In a water-filled thruster motor this shaft centres the rotor and holds it endwise against 75 N of thrust either way, at up to 2,900 rpm in sea water; motor torque bypasses it. With z forward from the duct's lip, it runs in two plain bushes of 6.02 mm bore, at z 14 to 23 and -20 to -11. An aluminium rotor base with a hard-anodised bore, 6.05 mm finished and chamfered 0.4 mm at its ends, spans z -20.15 to -29 and has a recess 8.5 mm across and 1.8 mm deep in its rear face, which another part covers. At the front a 6 mm bore collar, z 23.15 to 31.15, is locked by an M4 set screw at its middle; there is free room to z 45, and 320 shafts are needed a year.

Forward thrust presses the rotor base straight on the rear bush. Reverse thrust pulls it aft, so the shaft needs a shoulder behind the rotor and a firm hold on the collar.

I turn it from 316 stainless, which stands sea water. A head 7.8 mm across and 1.5 mm thick sits in the recess, 0.3 mm below the rotor's rear face. It bears on about 10 mm² round the chamfered bore, so 75 N gives 7 MPa, and the adhesive has only to centre the shaft and seal out water.

The bonded end is 6.00 mm, which leaves 0.05 mm for adhesive in the anodised bore. The journal is 5.96 mm and runs with 0.06 mm of play. A groove 4.15 mm wide, down to 5 mm diameter, takes the set screw's tip: the collar can't creep, and any burr stays below the journal when the shaft is drawn out. Overall length is 60.7 mm.

The model, in FreeCAD:

```python
"""Shaft."""

import FreeCAD as App
import Part
from FreeCAD import Vector

MOUTH = 0.4  # chamfer on the head's rear edge
TUBE_FRONT = 21
TUBE_REAR = -18
SHAFT_D = 6
SHAFT_PLAY = 0.04
SHAFT_FRONT = 32
SHAFT_GROOVE = (5, 4.15)
SHAFT_HEAD, HEAD_SEAT = (7.8, 1.5), (8.5, 1.8)  # the head carries reverse thrust; the bond only centres the shaft
BUSH_FLANGE = 2
END_PLAY = 0.15
COLLAR_L = 8
COLLAR_Z = TUBE_FRONT + BUSH_FLANGE + END_PLAY
ROTOR_REAR = -29


def section(points):
    """Half section (r, z) of a round piece."""
    corners = [Vector(r, 0, z) for r, z in points]
    return Part.Face(Part.makePolygon(corners + corners[:1]))


ROTOR_NOSE = TUBE_REAR - BUSH_FLANGE - END_PLAY
HEAD_Z = ROTOR_REAR + HEAD_SEAT[1]
SHAFT_REAR = HEAD_Z - SHAFT_HEAD[1]
GROOVE_Z = COLLAR_Z + COLLAR_L / 2


def shaft_profile():
    """Outside (r, z) of the shaft, from its front end back: the journal, the bonded end and the head."""
    journal, bonded, head = (SHAFT_D - SHAFT_PLAY) / 2, SHAFT_D / 2, SHAFT_HEAD[0] / 2
    return [(journal - 0.5, SHAFT_FRONT), (journal, SHAFT_FRONT - 0.5), (journal, ROTOR_NOSE - 0.5), (bonded, ROTOR_NOSE - 1), (bonded, HEAD_Z),
            (head, HEAD_Z), (head, SHAFT_REAR + MOUTH), (head - MOUTH, SHAFT_REAR)]


shaft = section([(0, SHAFT_FRONT), *shaft_profile(), (0, SHAFT_REAR)]).revolve(Vector(0, 0, 0), Vector(0, 0, 1), 360)
root, half = SHAFT_GROOVE[0] / 2, SHAFT_GROOVE[1] / 2  # groove for the collar's set screw
groove = section([(root, GROOVE_Z - half), (SHAFT_D, GROOVE_Z - half), (SHAFT_D, GROOVE_Z + half), (root, GROOVE_Z + half)])
shaft = shaft.cut(groove.revolve(Vector(0, 0, 0), Vector(0, 0, 1), 360))

result = shaft
Part.show(result)
```
